Painters snap an air hose onto their spray gun many times a week. Design the plug that stays on the gun. Positions are in mm from the plug's free end.

- Hose socket, nominal bore 7.2: takes a nose 10 across to 5, then a barrel 12 across from 6 to 20
- The socket's catches need a groove with a floor 9.5 across, from 8.6 to 10.4, and 45 degree flanks
- Gun's nipple: male G1/4, 9 long, from a 15 mm hexagon shoulder; its first 2 mm is a neck 11.2 across with an 11 x 1.5 O-ring
- Air at 2 bar
- 100 N in any direction at the free end
- Conducts static to the hose
- Can be changed with a spanner
- 8,000 a year

Catches and seals rub on the plug at every connection, so it is brass, turned from hexagon bar and chromed. Both metals conduct.

The socket sets the outside of the first 20 mm. Through it runs the full 7.2 mm bore, which leaves a 1.15 mm wall under the groove. A side pull of 100 N bends that section with about 1 Nm, or some 19 MPa, which brass bears easily.

The other 14 mm is an 18 mm hexagon. It holds the G1/4 thread, 10 mm deep, with the drilled hole run on 2 mm further for the tap. The thread's mouth is widened to 13.5 mm for 2 mm, where it squeezes the nipple's O-ring by 23%, and a 30 degree flare to 14.2 mm lets the ring enter unhurt. The hexagon still has 1.9 mm of wall there. Overall the plug is 34 mm long.

The part in CadQuery (millimetres):

```python
"""Coupling plug. It lies on X, with x = 0 at the threaded end; the free end, from which the brief measures, is at x = 34."""

import cadquery as cq
from math import cos, radians, tan

G14 = 13.157
G_PITCH = 25.4 / 19
RELIEF = 2
LEAD_IN, RAMP = 0.7, 0.5 / tan(radians(30))  # the 30 degree cone by which an O-ring enters its bore: its gain in diameter
NIPPLE_RECESS_D = 13.5
PLUG_HEX, PLUG_HEX_L, PLUG_L, PLUG_BORE, PLUG_PORT_L = 18, 14, 34, 7.2, 10
PLUG_D, PLUG_GROOVE_D, PLUG_NOSE_D, PLUG_GROOVE, PLUG_NOSE_X = 12, 9.5, 10, (22.5, 26.5), 29

core = round(G14 - G_PITCH, 1)  # The tap drill.
floor = PLUG_PORT_L + 1.5 * G_PITCH  # The foot of a blind thread's hole, 1.5 pitches past the thread.
POINT = tan(radians(31)) / 2  # length of a drill's point for each mm of its diameter


def turned(*points):
    """Revolves a profile of (x, diameter)."""
    corners = [(points[0][0], 0), *((x, d / 2) for x, d in points), (points[-1][0], 0)]
    return cq.Workplane("XY").polyline(corners).close().revolve(360, (0, 0, 0), (1, 0, 0))


def hexagon(flats, length, cut=0.1):
    """Hexagon bar with its corners chamfered at 30 degrees; cut is the chamfer's depth as a share of the flats."""
    wide, edge = flats / cos(radians(30)) + 0.01 * flats, cut * flats * tan(radians(30))
    bar = cq.Workplane("YZ").polygon(6, flats / cos(radians(30))).extrude(length)
    return bar.intersect(
        turned((0, wide - 2 * cut * flats), (edge, wide), (length - edge, wide), (length, wide - 2 * cut * flats))
    )


(start, end), flank = PLUG_GROOVE, (PLUG_D - PLUG_GROOVE_D) / 2
shank = turned(
    (PLUG_HEX_L, PLUG_D),
    (start - 0.2, PLUG_D),
    (start + flank - 0.2, PLUG_GROOVE_D),
    (end - flank + 0.2, PLUG_GROOVE_D),
    (end + 0.2, PLUG_D),
    (PLUG_NOSE_X - 1, PLUG_D),
    (PLUG_NOSE_X, PLUG_NOSE_D),
    (PLUG_L - 0.6, PLUG_NOSE_D),
    (PLUG_L, PLUG_NOSE_D - 2 * 0.6),
)

# The mouth in which the O-ring of the fitting seals, the blind thread in its drilled hole, and the bore
port = turned(
    (0, NIPPLE_RECESS_D + LEAD_IN),
    (LEAD_IN * RAMP, NIPPLE_RECESS_D),
    (RELIEF, NIPPLE_RECESS_D),
    (RELIEF, G14),
    (PLUG_PORT_L, G14),
    (PLUG_PORT_L, core),
    (floor, core),
    (floor + (core - PLUG_BORE) * POINT, PLUG_BORE),
    (PLUG_L, PLUG_BORE),
)

result = hexagon(PLUG_HEX, PLUG_HEX_L).union(shank).cut(port)
```
